- Holds a toy's posable arm in its shoulder from inside, and squeezes the O-ring that brakes it.
- Datum: the shoulder's flat inner face, 18.8 mm across; depths run into the body.
- The arm's peg, 5.4 mm in diameter, ends at depth 1.25 mm. From 0.1 mm to its end it has two flats, 4.2 mm apart.
- O-ring: 10 mm bore, 1.5 mm cord, greased, to be squeezed to 1.25 mm against the inner face.
- A 2.3 × 8 mm tapping screw with a 4.4 mm head goes into the peg's end and needs at least 5 mm of thread there.
- The arm is turned both ways by hand, against about 30 mN m.
- 400,000 a year, two per toy.

Turning the arm drags on the O-ring, and that drag would slowly undo a plain washer's screw. So the keeper has to turn with the peg.

I make it a 14 mm disc, which covers the ring's 13 mm outside. The peg's end lands on the disc's face, so the peg sets the 1.25 mm gap for the ring, however hard the screw is driven. A 10 mm boss centres the ring. It is 1 mm high and stays 0.25 mm off the shoulder.

A slot through the boss, 4.45 mm wide, takes the peg's flats with 0.25 mm of play. The disc is 2 mm thick, which leaves 6 mm of screw in the peg. All of it draws straight from a simple two-plate mould, in ABS.

The model, in CadQuery:

```python
"""Arm keeper.

z = 0 is the face under the screw's head, 3.25 mm deep from the shoulder's inner face; z runs toward the shoulder.
"""

import cadquery as cq

PLAY = 0.25  # on the diameter of a moulded fit
PEG_D = 5.4
PEG_FLATS = 4.2
KEEPER_D = 14
KEEPER_T = 2
FRICTION_RING = (10, 1.5)  # bore and cord; it is greased, and squeezed by a sixth
CLEAR_D = 2.6

keeper = cq.Workplane("XY").circle(KEEPER_D / 2).circle(CLEAR_D / 2).extrude(KEEPER_T)

# the friction ring's seat
seat = cq.Workplane("XY").workplane(offset=KEEPER_T).circle(FRICTION_RING[0] / 2).extrude(1)

# it turns with the peg's flats, so the screw can't work loose
socket = (
    cq.Workplane("XY")
    .workplane(offset=KEEPER_T)
    .circle((PEG_D + PLAY) / 2)
    .extrude(1)
    .intersect(
        cq.Workplane("XY")
        .workplane(offset=KEEPER_T)
        .rect(PEG_FLATS + PLAY, KEEPER_D)
        .extrude(1)
    )
)

result = keeper.union(seat.cut(socket))
```
